A reed switch in a toy robot has to close once for each turn of a shaft. Design the piece that carries the magnet round.

The datum is the shaft's lower end, z upward. The shaft is 2 mm steel with a flat 0.6 mm from its axis, and has a groove, 1.8 mm in diameter, from z=1.5 to 2.3. A gear sits on the same shaft with its underside at z=3.8; it reaches about 4 mm from the axis. The magnet is a disc, 4 mm in diameter and 2 high, with its axis parallel to the shaft and 3.5 mm away, on the side of the flat. Its upper face belongs at z=2.8. It must never come loose, as children use the robot.

Other parts pass nearby, so stay within 7 mm of the axis. Speed is 65 rpm and loads are negligible. Yearly need: 2,000.

The piece is pressed on the shaft, so I want a plastic that springs and keeps its grip: acetal, in a small mould. The bore is 1.92 mm on the 2 mm shaft, with a matching flat that fixes the magnet's angle. The bore closes into the shaft's groove, and that keeps the arm from working off.

In plan it is a 4 mm hub joined by straight flanks to a lobe round the magnet. The lobe has a 0.8 mm wall and reaches 6.3 mm from the axis, inside the 7 mm allowed. A 0.8 mm floor lies under the magnet.

The pocket, 3.92 mm wide, grips the magnet and opens upward. A 1 mm boss on the hub stops against the gear, whose underside then hangs 1 mm over the magnet. Even a loose magnet, 2 mm high, cannot get out. Pocket and bore both have lead-ins for pressing.

CAD program (build123d, mm):

```python
"""Magnet arm. Pressed on the shaft's flat, so that the magnet stands on the side of the flat"""

from math import acos, cos, sin
from build123d import *

ROD_D = 2
ROD_PRESS_BORE = 1.92
LEAD_IN, LEAD_IN_SIDE = 0.3, 0.15  # of the bore and the magnet's pocket: along and across
HUB_D = 4
FLAT_DEEP = 0.4  # the flat that sets the arm's angle on the shaft
PRESS = ROD_D - ROD_PRESS_BORE
MAGNET_D, MAGNET_HIGH, MAGNET_R = 4, 2, 3.5  # off the shaft's axis, so that it closes the reed switch once a turn
ARM_WALL, ARM_BOSS = 0.8, 1  # of the arm that carries it; the boss stops on the gear, which covers the magnet
ARM_T = ARM_WALL + MAGNET_HIGH
BASE = (Align.CENTER, Align.CENTER, Align.MIN)
HANG = (Align.CENTER, Align.CENTER, Align.MAX)


def flatted(shaft_d, flat, wider=0):
    with BuildSketch() as section:
        Circle((shaft_d - PRESS) / 2 + wider)
        with Locations((shaft_d / 2 - flat + wider, 0)):
            Rectangle(shaft_d, shaft_d, align=(Align.MIN, Align.CENTER), mode=Mode.SUBTRACT)
    return section.sketch


def flatted_bore(shaft_d, flat, floor, mouth):
    """A press fit on a shaft with a flat, with its lead-in at the top."""
    with BuildPart() as bore:
        extrude(Pos(Z=floor) * flatted(shaft_d, flat), mouth - LEAD_IN - floor, dir=(0, 0, 1))
        loft([Pos(Z=mouth - LEAD_IN) * flatted(shaft_d, flat), Pos(Z=mouth) * flatted(shaft_d, flat, LEAD_IN_SIDE)], ruled=True)
    return bore.part


hub, lobe, pocket = HUB_D / 2, MAGNET_D / 2 + ARM_WALL, (MAGNET_D - PRESS) / 2
flank = acos((hub - lobe) / MAGNET_R)
with BuildPart() as arm:
    with BuildSketch():
        with BuildLine():
            near, far = ((x + r * cos(flank), r * sin(flank)) for x, r in ((0, hub), (MAGNET_R, lobe)))
            ThreePointArc(near, (-hub, 0), (near[0], -near[1]))
            ThreePointArc(far, (MAGNET_R + lobe, 0), (far[0], -far[1]))
            for way in (-1, 1):
                Line((near[0], way * near[1]), (far[0], way * far[1]))
        make_face()
    extrude(amount=ARM_T, dir=(0, 0, 1))
    with Locations((0, 0, ARM_T)):
        Cylinder(hub - 0.1, ARM_BOSS, align=BASE)
    with Locations((MAGNET_R, 0, ARM_T)):
        Cylinder(pocket, MAGNET_HIGH, align=HANG, mode=Mode.SUBTRACT)
        Cone(pocket, pocket + LEAD_IN_SIDE, LEAD_IN, align=HANG, mode=Mode.SUBTRACT)
        Cylinder(pocket + LEAD_IN_SIDE, ARM_BOSS, align=BASE, mode=Mode.SUBTRACT)
    add(flatted_bore(ROD_D, FLAT_DEEP, 0, ARM_T + ARM_BOSS), mode=Mode.SUBTRACT)

result = arm.part
```
